The camera of a classroom quadcopter hangs ahead of the frame between two side pieces; this is the right one, 2,000 a year.

- Datum: the axis of its fixing holes, 12.4 mm from the aircraft's centreline, on the chassis's top face. Sizes run forward, then up.
- It stands between chassis and main board, 25 mm apart and each 2 mm thick, with an M3 fixing through each on that axis.
- Camera pivot at (17, 13.35): an M2 thread in the side of a 25 mm square case, whose back is 6 mm behind the pivot. The case's side is 12.5 mm from the centreline.
- The camera tilts by hand from level to 35 degrees up and should stop soon after.
- A guard post, 25 mm long with M3 threads, spans to the other side at (33, 2.35). A 100 N knock on it puts 50 N rearward on this part.
- The floor is 3.65 mm below the datum face.

Threads in both ends and a 50 N knock through a thin, light side piece suit aluminium, milled, tapped and anodised. A die-casting tool is hard to repay at 2,000 a year.

The rear is a lug, 25 mm tall, 9 long and 7.5 thick, that stands between the plates like a post. Each end is tapped M3, 5.5 mm deep. The lug's front face is 12.5 mm behind the pivot, so the case's upper back edge meets it at 38.5 degrees: 6 cos 38.5° + 12.5 sin 38.5° = 12.5 mm.

Ahead of the lug the part thins to a 3 mm cheek. Raised bosses of 0.9 mm at pivot and guard touch camera and post, so the cheek itself stays clear of the case. Their 0.4 mm chamfers lead both in. A third boss with a 3.2 mm hole sits at the upper front.

Two triangular windows lighten the cheek. The ribs beside them need a knock test.

CAD program (CadQuery, mm):

```python
"""Right bracket."""

import math
import cadquery as cq

M3 = 3
M3_CLEAR = 3.2
HEAD_H = 1.65
LONG_POST = 25
CHASSIS_T = 2
CHASSIS_Z = HEAD_H  # the aircraft stands on the heads of its chassis screws
CHASSIS_TOP = CHASSIS_Z + CHASSIS_T
BOARD_Z = CHASSIS_TOP + LONG_POST
NOSE_SCREW = (12.4, -99)
PIVOT, GUARD, HORN = (-116, 17), (-132, 6), (-130, 25)
BAY, BRACKET_T, BOSS_H, BOSS_D, BOSS_CHAMFER, LUG_T = LONG_POST, 3, 0.9, 6, 0.4, 7.5
LUG_L, LUG_TAP, LUG_DRILL, TAP_DRILL = 9, 5.5, 8, 2.5  # the lug stands between chassis and board like a post
LUG_FRONT, LUG_BACK = NOSE_SCREW[1] - LUG_L / 2, NOSE_SCREW[1] + LUG_L / 2
BRACKET_SIDE = [(LUG_BACK, BOARD_Z, 0.5), (-107, BOARD_Z, 6), (-122, 22.5, 4.5), (-131, 32, 3.4), (-135.6, 21, 16), (-136.2, 1.6, 3.7), (-128, 2.6, 4), (-118, 8.5, 10), (-108, CHASSIS_TOP, 6), (LUG_BACK, CHASSIS_TOP, 0.5)]
BRACKET_WINDOWS = [[(-120, 14.5, 1.7), (-131.8, 22.3, 1.7), (-131.8, 9.5, 1.7)], [(-105.5, 26, 1.7), (-113.5, 17, 1.7), (-105.5, 7, 1.7)]]
CHEEK_X = BAY / 2 + BOSS_H + BRACKET_T  # outer face of a bracket
M2_CLEAR = 2.2


def outline(corners):
    """A closed outline through corners (u, v, radius)."""
    points = [c[:2] for c in corners]
    sketch = cq.Sketch().polygon(points + points[:1])
    for u, v, radius in corners:
        sketch = sketch.reset().vertices(cq.selectors.NearestToPointSelector((u, v, 0))).fillet(radius)
    return sketch.reset()


def bracket_solid():
    """The right bracket, lying on its outer face: x runs rearward, y up from the floor, and z into the camera bay. The datum is at x = -99, y = 3.65, z = 4."""
    point = TAP_DRILL / 2 / math.tan(math.radians(59))
    bracket = cq.Workplane("XY").placeSketch(outline(BRACKET_SIDE)).extrude(LUG_T)

    # all but the lug is thinned to the cheek
    bracket = bracket.cut(
        cq.Workplane("XY")
        .box(2 * BAY, 2 * BAY, LUG_T, centered=(False, True, False))
        .translate((LUG_FRONT - 2 * BAY, PIVOT[1], BRACKET_T))
    )

    for at in (PIVOT, GUARD, HORN):
        boss = (
            cq.Workplane("XY", origin=(*at, BRACKET_T))
            .circle(BOSS_D / 2)
            .extrude(BOSS_H)
            .faces(">Z")
            .edges()
            .chamfer(BOSS_CHAMFER)  # lead-in for the camera and the guard post
        )
        bracket = bracket.union(boss)

    for window in BRACKET_WINDOWS:
        bracket = bracket.cut(cq.Workplane("XY").placeSketch(outline(window)).extrude(LUG_T))

    for at, d in ((PIVOT, M2_CLEAR), (GUARD, M3_CLEAR), (HORN, M3_CLEAR)):
        bracket = bracket.cut(cq.Workplane("XY", origin=(*at, 0)).circle(d / 2).extrude(LUG_T))

    for z, out in ((BOARD_Z, 1), (CHASSIS_TOP, -1)):
        plane = cq.Plane((NOSE_SCREW[1], z, CHEEK_X - NOSE_SCREW[0]), xDir=(out, 0, 0), normal=(0, 0, 1))
        tapped_hole = (
            cq.Workplane(plane)
            .polyline([
                (0, 0),
                (M3 / 2, 0),
                (M3 / 2, -LUG_TAP),
                (TAP_DRILL / 2, -LUG_TAP),
                (TAP_DRILL / 2, point - LUG_DRILL),
                (0, -LUG_DRILL),
            ])
            .close()
            .revolve(360, (0, 0, 0), (0, 1, 0))
        )
        bracket = bracket.cut(tapped_hole)
    return bracket


result = bracket_solid()
```
